Design a cover for the nose of an inspection drone. Under it sit a satellite receiver with a compass, which must see the sky and have no magnetic metal near, and a small pilot's camera.

It stands on a flat deck 61 mm wide, 58.5 long and 3 thick. Measure forward from the deck's rear edge, sideways from its centreline and up from its top:

- Receiver: 18 × 18 mm, centred 12 forward, top 15 up.
- Camera: body 14 wide, centred 36 forward, top 13.5 up. Its 6 mm lens barrel points forward, 7 up, and ends 49 forward.
- Deck holes, 2.5 mm: two at 11 forward, ±21; two at 51 forward, ±12. Only the rear two can be reached with a driver, from below.

It sees airflow, sun and the odd knock. 300 a year.

Metal or carbon would blind the receiver, so the hood is plastic. At 300 a year a mould doesn't pay, and it is sintered in PA12.

The receiver at the rear fixes the height: 18 mm outside with a 1.6 mm wall leaves 1.4 mm above it. The back wall is upright, since the receiver stands only 3 mm from the edge. Front and sides slope in from 61 × 57.5 mm at the deck to 31 × 40 mm on top. Outer edges are blended to 1.5 mm.

At the front, where no driver reaches, two tapered pegs 2.5 mm long drop into the deck's holes. At the rear, two 5.4 mm bosses with 1.8 mm pilot holes take 2.2 mm thread-forming screws from below, which can be stainless, to suit the compass. The pilots are 7.5 mm deep and stay under the sloping sides.

A 6.6 mm hole in the front lets the lens look out with 0.3 mm all round.

The model, in CadQuery:

```python
"""Hood. Forward is -y, and the deck's rear edge lies at y = -126. The hood is built with the deck's top at z = 0; DECK_Z, HOOD_Z and PILOT_Z are heights in the whole drone, where that top is at 102."""

import cadquery as cq

PILOT_D = 1.8
NOSE_W = 61
DECK_Z, DECK_T, DECK_FRONT, DECK_BACK = 99, 3, -184.5, -126
HOOD_Z = DECK_Z + DECK_T
HOOD_H, HOOD_TOP_W, HOOD_TOP_FRONT, HOOD_WALL, HOOD_BLEND = 18, 31, -166, 1.6, 1.5
HOOD_SCREWS, HOOD_PEGS = [(-21, -137), (21, -137)], [(-12, -177), (12, -177)]  # the screws take the rear holes, which a driver can reach
PILOT_Z = 109
PILOT_Y = -162
PILOT_LENS_D = 6


def hood_form(wall):
    """A frustum with an upright back and blended edges; with a wall, the room inside it."""
    slant = wall * 1.35
    back = DECK_BACK - wall
    length = back - slant - (DECK_FRONT + 1)
    top_length = back - slant - HOOD_TOP_FRONT
    form = (
        cq.Workplane("XY")
        .moveTo(0, back - length / 2)
        .rect(NOSE_W - 2 * slant, length)
        .workplane(offset=HOOD_H)
        .moveTo(0, back - top_length / 2)
        .rect(HOOD_TOP_W - 2 * slant, top_length)
        .loft(ruled=True)
    )
    if wall:
        return form.intersect(
            cq.Workplane("XY").box(400, 400, HOOD_H - wall, centered=(True, True, False))
        )
    return form.edges("not <Z").fillet(HOOD_BLEND)


posts = cq.Workplane("XY").pushPoints(HOOD_SCREWS + HOOD_PEGS).circle(2.7).extrude(HOOD_H)
peg_h = DECK_T - 0.5
peg = cq.Solid.makeCone(0.8, 1, peg_h, pnt=cq.Vector(0, 0, -peg_h))
pegs = cq.Workplane("XY").pushPoints(HOOD_PEGS).eachpoint(lambda loc: peg.moved(loc))
pilots = cq.Workplane("XY").pushPoints(HOOD_SCREWS).circle(PILOT_D / 2).extrude(7.5)
lens = (
    cq.Workplane("XZ", origin=(0, PILOT_Y, PILOT_Z - HOOD_Z))
    .circle(PILOT_LENS_D / 2 + 0.3)
    .extrude(30)
)

hood = (
    hood_form(0)
    .cut(hood_form(HOOD_WALL).cut(posts))
    .union(pegs)
    .cut(pilots)
    .cut(lens)
)

result = hood
```
